- Job: lead dusty air from the hood of a vacuum robot's brush head into a flexible hose.
- Datum: the hood's flat top. The hood is 3 mm thick and has a round hole of 36.2 mm.
- The hose comes from above. Its soft cuff is 17 mm long and has a relaxed bore of 34.2 mm.
- The frame's base plate lies 34 mm above the hood, with a 58 mm hole on the same axis. The head rises up to 14 mm toward it in use.
- Nothing may stand below the hood's inner face, where the brush turns.
- Loads: suction and the pull of the hose as the head moves. Dry dust and carpet fibres pass through.
- 200 a year.

The outlet has to hold a stretched cuff and leave the air as wide a way as it can. I print it in PA12 as one ring with a 32 mm bore, which leaves 2 mm walls inside the 36 mm spout.

Below, a 36 mm spigot drops into the hood's hole and ends flush with the inner face, clear of the brush. A 44 mm flange, 2.9 mm thick, rests on the hood over a 0.1 mm glue gap. It seals the joint and takes the hose's pull.

Above the flange the spout is straight for 17 mm, the length of the cuff. The last 2 mm taper to 34 mm, just under the cuff's relaxed bore, so the cuff starts by hand and then stretches by 1.8 mm to grip. When the head rises, the flange stays well below the base plate, and only the spout's end, with its cuff, reaches the 58 mm hole.

The part in build123d (millimetres):

```python
"""Head outlet."""

from functools import cache
from build123d import *

WALL = 3                            # the hood's thickness, and so the spigot's depth
GLUE = 0.1
HOSE_D = 36


def rounded(corners):
    """A polygon of (x, y) or (x, y, radius) corners."""
    face = Face(Wire.make_polygon([c[:2] for c in corners]))
    for x, y, radius in (c for c in corners if len(c) > 2 and c[2]):
        face = face.fillet_2d(radius, [face.vertices().sort_by_distance((x, y, 0))[0]])
    return face if face.normal_at().Z > 0 else -face


def turned(*profile):
    """A solid of revolution about z through (diameter, z) or (diameter, z, radius) corners."""
    return Solid.revolve(Plane.XZ * rounded([(d / 2, *rest) for d, *rest in profile]), 360, Axis.Z)


OUTLET_FLANGE = 3


@cache
def make_head_outlet():
    with BuildPart() as p:
        add(turned((HOSE_D - 4, -WALL), (HOSE_D, -WALL), (HOSE_D, GLUE), (HOSE_D + 8, GLUE), (HOSE_D + 8, OUTLET_FLANGE), (HOSE_D, OUTLET_FLANGE), (HOSE_D, 20), (HOSE_D - 2, 22), (HOSE_D - 4, 22)))
    return p.part


result = make_head_outlet()
```
